A 0.6 kg battery pack slides rearwards onto a wrench's foot, locks by itself, and comes off when a thumb presses down at its front.

Datum: the latch spring's upright axis; heights from the pack's top face.
- The foot has a stop wall 10 mm behind the axis, with its lower edge at +0.9. Behind it is a pocket with its roof at +5.2, which slopes down to the foot's underside between 12 and 20 mm behind the axis.
- Spring: 6 mm outside, 0.7 mm wire, 17 mm long as fitted, upper end at -18.5. It has 2 N/mm and 3 mm of preload. Its lower seat has a peg 6 mm high.
- A wall that shields the cells stands 4.0 to 5.2 mm behind the axis, up to -17.8.
- The pack's front is 12.5 mm ahead. The lid can guide the latch out to 15.2 mm each side of the middle. At rest it may reach down to -28, but its guides at the sides only to -24.7, as the tub's walls stand under them.
- Thumb force below 25 N; the lock holds a pull of 100 N.
- Gloves, dust, drops. 100,000 a year.

Thumb plate, arm and hook are one injection moulding in PC-ABS, which is tough in a drop.

The hook rises to +4.7, so it stands 3.8 mm behind the stop wall. It is 14 mm wide, with a flat face of 12 mm between its rounded corners: 100 N makes 100 / (12 × 3.8) = 2.2 MPa. A 30° ramp on its rear pushes it down as the pack slides on.

Clearing the wall takes (3 + 3.8) × 2 = 14 N against the spring, plus friction. A 6 mm peg inside the spring meets the one below after 5 mm and ends the travel at 16 N. The arm's underside is at -12.5, so it then still clears the cell wall by 0.3 mm. A thin apron hangs behind that wall and covers the gap above it.

Thumb and hook both push off the spring's axis and would tilt the latch. A tongue at each side, right beside the spring, runs in the lid and keeps it upright.

The plate is 26.4 mm wide, dished and ribbed for a glove. Plate and hook are cored from below to keep the walls even.

The model, in CadQuery:

```python
"""Latch. X points forwards and Z up; the latch spring's axis is at x = 51, y = 0, and the pack's top face at z = 73.5."""

import math
import cadquery as cq

DRAFT = 0.6
SEAM = 45
PROW = 63.5
PROW_TOP = 44.5
LATCH_HALF, LATCH_TRAVEL, HOOK, HOOK_HALF, HOOK_TOP, LATCH_ARM = 13.2, 5, (31.5, 40.7), 7, 78.2, (61, 63.5)
HOOK_RAMP, HOOK_LAND, POCKET, POCKET_TOP = 30, 1.2, (45.8, 47, -15, 15), 55.7  # the wall behind the latch
LATCH_SPRING = 51
LATCH_SPRING_Z = (38, 55)
LATCH_GUIDE = (49.2, 51, -15, 15)


def outline(points):
    """A side view, extruded across the whole width."""
    return cq.Workplane("XZ", origin=(0, 20, 0)).polyline(points).close().extrude(40)


def rect(width, height, r=0):
    sketch = cq.Sketch().rect(width, height)
    return sketch.vertices().fillet(r) if r else sketch


def grown(box, by):
    return box[0] - by, box[1] + by, box[2] - by, box[3] + by


def drawn(x0, x1, y0, y1, a, b, r=0, draft=0.0):
    """The rectangle extruded from level a to level b, growing by the draft angle on its way."""
    width, height = x1 - x0, y1 - y0
    plane = cq.Workplane("XY", origin=((x0 + x1) / 2, (y0 + y1) / 2, a))
    start = rect(width, height, r)
    if not draft:
        return plane.placeSketch(start).extrude(b - a)
    by = abs(b - a) * math.tan(math.radians(draft))
    end = rect(width + 2 * by, height + 2 * by, r + by if r else 0)
    return plane.placeSketch(start, end.moved(cq.Location((0, 0, b - a)))).loft(ruled=True)


def spring_seat(z, root):
    """A cross of ribs for the latch spring to stand on, with a peg; the two pegs end the latch's travel."""

    def cross(r, a, b, draft):
        along = drawn(LATCH_SPRING - r, LATCH_SPRING + r, -0.7, 0.7, a, b, draft=draft)
        return along.union(drawn(LATCH_SPRING - 0.7, LATCH_SPRING + 0.7, -r, r, a, b, draft=draft))

    peg = math.copysign((LATCH_SPRING_Z[1] - LATCH_SPRING_Z[0] - LATCH_TRAVEL) / 2, z - root)
    return cross(3.1, z, root, 0.5), cross(2.1, z, z + peg, -0.5)


def hook_side(down=0):
    """The hook's ramp and land, or what lies so far under them."""
    rear, crest, top = HOOK[0] - 1, HOOK[1] - HOOK_LAND, HOOK_TOP - down
    return outline([(rear, SEAM), (HOOK[1] + 1, SEAM), (HOOK[1] + 1, top), (crest, top), (rear, top - (crest - rear) * math.tan(math.radians(HOOK_RAMP)))])


def latch_body():
    """Thumb plate, arm and hook."""
    (arm, top), foot, back = LATCH_ARM, SEAM + 4, PROW_TOP + 4.2
    plate = outline([(back - 1, foot), (PROW + 1, foot), (PROW + 1, foot + 3), (PROW - 1.5, foot + 6.2), (57.5, foot + 6.5), (back + 0.7, 68), (back - 1, 68)])
    dish = outline([(50.5, 70), (50.5, 64), (56.4, foot + 5.9), (PROW - 3, foot + 5.7), (PROW - 2, 70)])
    body = plate.intersect(drawn(back, PROW, -LATCH_HALF, LATCH_HALF, foot, 69, r=1.2, draft=-DRAFT))
    body = body.cut(dish.intersect(drawn(50.8, PROW - 3.2, -9.8, 9.8, foot, 69, r=2, draft=1)))
    for x, z in ((51.8, 62), (53.3, 59.7), (54.8, 57.4)):  # ribs for the thumb
        body = body.union(drawn(x - 1, x + 0.8, -6.5, 6.5, z - 1.5, z))
    hook = hook_side().intersect(drawn(*HOOK, -HOOK_HALF, HOOK_HALF, arm, HOOK_TOP + 1, r=1, draft=-DRAFT))
    return (
        body.union(hook)
        .union(drawn(*LATCH_GUIDE, foot, 58.5, draft=-DRAFT))  # a tongue at each side, beside the spring
        .union(drawn(HOOK[0] - 1, back + 1, -HOOK_HALF - 1.5, HOOK_HALF + 1.5, arm, top, r=1))
    )


def latch_room():
    """Cores plate and hook from below."""
    foot = SEAM + 4
    under = outline([(43, foot - 1), (PROW - 2, foot - 1), (PROW - 2, foot + 3.5), (55.5, foot + 4), (50.3, LATCH_ARM[0]), (43, LATCH_ARM[0])])
    room = under.intersect(drawn(40, PROW - 2.1, -LATCH_HALF + 2, LATCH_HALF - 2, foot - 1, 69, draft=-DRAFT))
    for rib in spring_seat(LATCH_SPRING_Z[1], LATCH_ARM[0] + 1):
        room = room.cut(rib)
    core = drawn(*grown((*HOOK, -HOOK_HALF, HOOK_HALF), -1.8), LATCH_ARM[0] - 1, HOOK_TOP, r=0.5, draft=-DRAFT)
    return room.union(hook_side(2.4).intersect(core))


cross, peg = spring_seat(LATCH_SPRING_Z[1], LATCH_ARM[0] + 1)
rear_cross = cross.intersect(drawn(LATCH_SPRING - 10, LATCH_SPRING - 1.5, -10, 10, 50, 70))
result = (
    latch_body()
    .cut(latch_room())
    .union(rear_cross)
    .union(peg)
    # an apron covers the gap over the wall that shields the cells
    .union(drawn(POCKET[0] - 1.7, POCKET[0] - 0.4, -HOOK_HALF - 3, HOOK_HALF + 3, POCKET_TOP - 2.5, LATCH_ARM[1], draft=DRAFT))
)
```
